Design the arm that joins one motor of a racing quadcopter to its body. Measured from the aircraft's centre, two plates 18 mm apart clamp it out to 77 mm, with M3 screws at 43 on the centre line and at 67.5, 4.5 to either side; at each screw a 4.25 mm locating shank stands 1 mm up from the lower plate. The motor, 36 mm across, sits on top at 190 and takes four M3 screws from below on a 12 mm square. A TPU insert pressed into each end of the arm lines it for the leads, and holds a crush sleeve, 6 mm across and 15.4 mm long, round every screw between the arm's walls. The motor pulls upward with 40 N. Three 2.2 mm motor leads and four 0.8 mm light leads must run protected along the arm, and a light strip 4.6 mm high is taped along each side. The arm meets gates, grass and dust, and is replaced when bent. Yearly need: 800.

A closed tube gives stiffness and a protected way for the leads in one piece. It is 18 mm high to fill the gap between the plates, 28.5 mm wide and 1.2 mm thick, in aluminium 6061-T6. From the plates' edge to the motor it bends 40 × 113³ / (3 × 69,000 × 4,524) = 0.06 mm. At the outer root holes, the weakest section, the nominal stress is 40 × 122.5 / 337 = 15 MPa.

Four 4.5 mm chamfers make the section eight-sided and leave 9 mm of flat on each side for the light strip. The tube runs from radius 38 to 208, where it ends level with the motor's outer edge.

Root holes of 4.4 mm drop over the locating shanks with 0.15 mm of play. The motor's holes are 3.4 mm, and an 8 mm hole lies in the top wall on the motor's axis. Each arm is sawn from tube and drilled at both ends in one holding, which keeps motor and root in line.

The part in CadQuery (millimetres):

```python
"""Arm."""

import math
import cadquery as cq

MOTOR_R = 190
M3_CLEAR = 3.4
ROOT_SCREWS = [(43, 0), (67.5, 4.5), (67.5, -4.5)]
ARM_W, ARM_H, ARM_CHAMFER, ARM_ROOT, ARM_END = 28.5, 18, 4.5, 38, 208
ARM_WALL, PILOT_HOLE = 1.2, 4.4
MOTOR_SQUARE = 12
SHAFT_HOLE = 8


def square(side):
    return [(sx * side / 2, sy * side / 2) for sx, sy in ((1, 1), (-1, 1), (-1, -1), (1, -1))]


def arm_section(inset=0.0):
    """The arm's eight-sided section, or that section set in all round."""
    w, h, c = ARM_W / 2 - inset, ARM_H / 2 - inset, ARM_CHAMFER - inset * (2 - math.sqrt(2))
    half = [(w - c, -h), (w, c - h), (w, h - c), (w - c, h)]
    return half + [(-y, -z) for y, z in half]


MOTOR_SCREWS = [(MOTOR_R + x, y) for x, y in square(MOTOR_SQUARE)]

arm = (
    cq.Workplane("YZ", origin=(ARM_ROOT, 0, 0))
    .polyline(arm_section()).close()
    .polyline(arm_section(ARM_WALL)).close()
    .extrude(ARM_END - ARM_ROOT)
)

# The screw holes go through both walls, the shaft hole through the top one only
arm = (
    arm.copyWorkplane(cq.Workplane("XY", origin=(0, 0, ARM_H / 2)))
    .pushPoints(ROOT_SCREWS).hole(PILOT_HOLE)
    .pushPoints(MOTOR_SCREWS).hole(M3_CLEAR)
    .pushPoints([(MOTOR_R, 0)]).hole(SHAFT_HOLE, ARM_H / 2)
)

result = arm
```
